A solenoid's yoke carries flux from its fixed core round the coil to the pole plate, and holds the three together. Datum: coil axis, x = 0 at the pole plate's rear face.

- Pole plate: 1 mm thick, slots 1.2 × 2.7 mm at y = ±6.8, room in front of it, beyond x = −1, for fastening.
- Two M2 pan-head screws hold the pole plate. Their heads, 4 mm across, sit on its rear face at y = −6.5, z = −4.4 and y = 6.5, z = 4.4, beside the legs.
- Bobbin: 26 mm long, 11.4 mm across. Its pin posts begin at z = 2.5 beside one leg; a rear key begins at z = 4.55.
- Core: a 4.63 mm land from x = 25.85 to 28.25, pressed in to a gauged depth and never moving again.
- Vent O-ring, 5.3 × 2 mm, seals against the yoke's rear round the core.
- The housing's end wall is at x = 28.55.
- Pull at the start: 0.5 N on a 4.5 mm pole.
- 7 bar inside a 9.4 mm seal recess pushes the coil off the pole plate with 49 N.
- Indoors, −10 to 50 °C; 200,000 a year.

A U bent from 1 mm DC01 sheet gives a short, soft-magnetic path with no joint at its back. For 0.5 N the pole needs √(2 × 4π×10⁻⁷ × 0.5 / 15.9×10⁻⁶) = 0.28 T. The two legs, 9.2 mm² together, then carry about 0.5 T, far from saturation even with some leakage. Their 4.6 mm width clears the pin posts by 0.2 mm and the screw heads by 0.1 mm.

The core is held by a drawn collar, reamed to 4.6 mm for 0.03 mm of interference. It lengthens the grip from 1 mm to about 2.3 mm, and its 5.4 mm outside centres the vent ring. The back widens to 8 × 9 mm so that the ring's sealing line has steel under it all round, and its edge stops the bobbin's key.

Tabs 2.6 mm wide pass through the pole plate and are spread to 3.6 mm. The spread corners shear over 4 × 0.5 × 1 = 2 mm², so 49 N gives 25 N/mm². Plating protects the steel.

The model, in build123d:

```python
"""Yoke. A U of low-carbon steel; its tabs pass through the pole plate and are spread in front of it, beyond x = -1."""

from build123d import *

SHEET, YOKE_IN, LEG_W, TAB_W, YOKE_BEND = 1, 6.3, 4.6, 2.6, 0.5
COLLAR_H, YOKE_DRAWN, YOKE_HOLE = 1.3, 4.4, 4.6  # the collar's height, its bore as drawn and its bore reamed for the core
BOBBIN_L = 26
X = Vector(1, 0, 0)


def rod(start, way, d, length):
    return Solid.make_cylinder(d / 2, length, Plane(start, z_dir=way))


YOKE_BACK, TAB_OUT, STAKE_H = (8, 9), 0.7, 0.5
staked = True

with BuildPart() as yoke:
    with BuildSketch() as side:
        for grow, mode in ((SHEET, Mode.ADD), (0, Mode.SUBTRACT)):
            RectangleRounded(2 * (BOBBIN_L + grow), 2 * (YOKE_IN + grow), YOKE_BEND + grow, mode=mode)
        split(bisect_by=Plane.YZ)
    extrude(amount=LEG_W / 2, both=True)
    with BuildSketch(Plane.YZ.offset(BOBBIN_L)):
        Rectangle(*YOKE_BACK)
    extrude(amount=SHEET)
    add(rod((BOBBIN_L + SHEET, 0, 0), X, YOKE_DRAWN + SHEET, COLLAR_H))
    add(rod((BOBBIN_L, 0, 0), X, YOKE_HOLE, SHEET + COLLAR_H), mode=Mode.SUBTRACT)
    for y in (YOKE_IN + SHEET / 2, -YOKE_IN - SHEET / 2):
        with Locations((0, y, 0)):
            Box(SHEET + (STAKE_H if staked else TAB_OUT), SHEET, TAB_W, align=(Align.MAX, Align.CENTER, Align.CENTER))
        if staked:
            with Locations((-SHEET - STAKE_H / 2, y, 0)):
                Box(STAKE_H, SHEET, TAB_W * TAB_OUT / STAKE_H)

result = yoke.part
```
